Fifty thousand of these gears a year take the first reduction in a servo, straight from the motor. The gear runs on a 1.99 mm fixed pin and stands on a bush face at z = 0; the next gear on the pin starts at z = 2.9, and the two share 0.15 mm of end play. A 9-tooth motor pinion of module 0.3, shifted +0.45, stands 9.0 mm away from z = −0.5 to 1.9. On that same axis the gear drives a 49-tooth wheel of module 0.3, shifted −0.45, at z = 1.25 to 2.55. The pressure angle is 20°. Unloaded speed is 2,400 rpm; stall torque is 0.11 N·m, for seconds. It is greased and sees −30 to 60 °C.

Both mates are on one axis at 9.0 mm, so each pair has 60 teeth of module 0.3: a 51-tooth wheel for the motor and an 11-tooth pinion for the next wheel.

Height is scarce. The wheel is 0.9 mm thick and passes 0.35 mm under the driven wheel. The pinion fills the remaining 2 mm and covers the driven wheel's full face.

A pinion this small leaves little steel round its bore. Shifting its teeth outward by 0.45 modules leaves 0.40 mm between root and bore; unshifted it would be 0.27 mm. The wheel is shifted inward by the same amount to suit the motor pinion. The bore is 2.02 mm, to run freely at speed.

The pinion carries 0.11 ÷ 0.00165 = 67 N at stall, so the gear is case-hardened steel. It is metal injection moulded in one piece, because the pinion ends on the wheel's face and cannot be hobbed. The wheel is hobbed afterwards.

The model, in FreeCAD:

```python
"""First gear."""

import FreeCAD as App
import Part
from FreeCAD import Vector
from math import acos, cos, pi, radians, sin, tan


class Gear:
    def __init__(self, module, teeth, shift, backlash, addendum=1, pressure_angle=20, foot=0.3):
        self.module = module
        self.teeth = teeth
        self.shift = shift
        self.backlash = backlash
        self.addendum = addendum
        self.pressure_angle = pressure_angle
        self.foot = foot  # height of the root's arc, in modules


MOTOR_Z = 24
PINION_BACKLASH = 0.01
FAST_BACKLASH = 0.06
PINION_ADDENDUM = 0.9  # leaves a land of 0.4 modules on the hardened tips
WHEEL_1 = Gear(0.3, 51, -0.45, FAST_BACKLASH)
PINION_1 = Gear(0.3, 11, 0.45, PINION_BACKLASH, PINION_ADDENDUM)
BORE_CHAMFER = 0.1
TOOTH_LEAD = 0.2
FAST_BORE_D = 2.02  # 0.03 over the pin, to run freely
END_PLAY = 0.15
LAYER_GAP = END_PLAY + 0.2  # between teeth that pass over each other
WHEEL_1_H = 0.9
WHEEL_2_H = 1.3
DECK_BUSH_H = 2
DECK_BUSH_Z = MOTOR_Z
GEAR_1_Z = DECK_BUSH_Z + DECK_BUSH_H
WHEEL_2_Z = GEAR_1_Z + WHEEL_1_H + LAYER_GAP
GEAR_3_Z = WHEEL_2_Z + WHEEL_2_H + LAYER_GAP


def tip_radius(gear):
    return gear.module * (gear.teeth / 2 + gear.addendum + gear.shift)


def root_radius(gear):
    return gear.module * (gear.teeth / 2 - 1.25 + gear.shift)


def half_tooth(gear, r):
    """Half the angle, in radians, that a tooth takes up at radius r."""
    alpha, pitch_r = radians(gear.pressure_angle), gear.module * gear.teeth / 2
    thickness = gear.module * (pi / 2 + 2 * gear.shift * tan(alpha)) - gear.backlash
    roll = acos(min(1, pitch_r * cos(alpha) / r))
    return thickness / 2 / pitch_r + tan(alpha) - alpha - tan(roll) + roll


def polar(r, angle):
    return Vector(r * cos(angle), r * sin(angle), 0)


def arc(a, b, c):
    return Part.Arc(a, b, c).toShape()


def toothed(gear):
    """The outline of a spur gear with a tooth on +X; one arc makes each root."""
    tip, root = tip_radius(gear), root_radius(gear)
    pitch, foot = 2 * pi / gear.teeth, root + gear.foot * gear.module
    start = max(foot, gear.module * gear.teeth / 2 * cos(radians(gear.pressure_angle)))
    radii = [start + (tip - start) * share for share in (0, 0.15, 0.4, 0.7, 1)]
    half_foot = half_tooth(gear, foot)
    edges = []
    for k in range(gear.teeth):
        middle = k * pitch
        up = [polar(r, middle - half_tooth(gear, r)) for r in radii]
        down = [polar(r, middle + half_tooth(gear, r)) for r in reversed(radii)]
        if start > foot:
            edges.append(Part.makeLine(polar(foot, middle - half_foot), up[0]))
        edges.append(arc(*up[:3]))
        edges.append(arc(*up[2:]))
        edges.append(arc(up[-1], polar(tip, middle), down[0]))
        edges.append(arc(*down[:3]))
        edges.append(arc(*down[2:]))
        if start > foot:
            edges.append(Part.makeLine(down[-1], polar(foot, middle + half_foot)))
        edges.append(arc(polar(foot, middle + half_foot), polar(root, middle + pitch / 2), polar(foot, middle + pitch - half_foot)))
    return Part.Face(Part.Wire(edges))


def turned(*profile):
    """A solid of revolution about Z from (radius, z) corners."""
    points = [Vector(r, 0, z) for r, z in profile]
    face = Part.Face(Part.makePolygon(points + points[:1]))
    return face.revolve(Vector(0, 0, 0), Vector(0, 0, 1), 360)


def pinion(gear, start, end):
    """Teeth between two heights, with a lead-in at the free end."""
    tip = tip_radius(gear)
    teeth = toothed(gear).extrude(Vector(0, 0, end - start)).translated(Vector(0, 0, start))
    blank = turned((0, start), (tip + 0.1, start), (tip + 0.1, end - TOOTH_LEAD - 0.1), (tip - TOOTH_LEAD, end), (0, end))
    # half a pitch round, so that the seam falls between two teeth
    blank = blank.rotated(Vector(0, 0, 0), Vector(0, 0, 1), 180 / gear.teeth)
    return teeth.common(blank)


def pin_bore(diameter, start, end):
    r, lead = diameter / 2, BORE_CHAMFER
    return turned((0, start), (r + lead, start), (r, start + lead), (r, end - lead), (r + lead, end), (0, end))


wheel = WHEEL_1
wheel_h = WHEEL_1_H
small = PINION_1
height = GEAR_3_Z - GEAR_1_Z
bore = FAST_BORE_D

gear = toothed(wheel).extrude(Vector(0, 0, wheel_h))
gear = gear.fuse(pinion(small, wheel_h, height)).removeSplitter()
gear = gear.cut(pin_bore(bore, 0, height))

result = gear
Part.show(result)
```
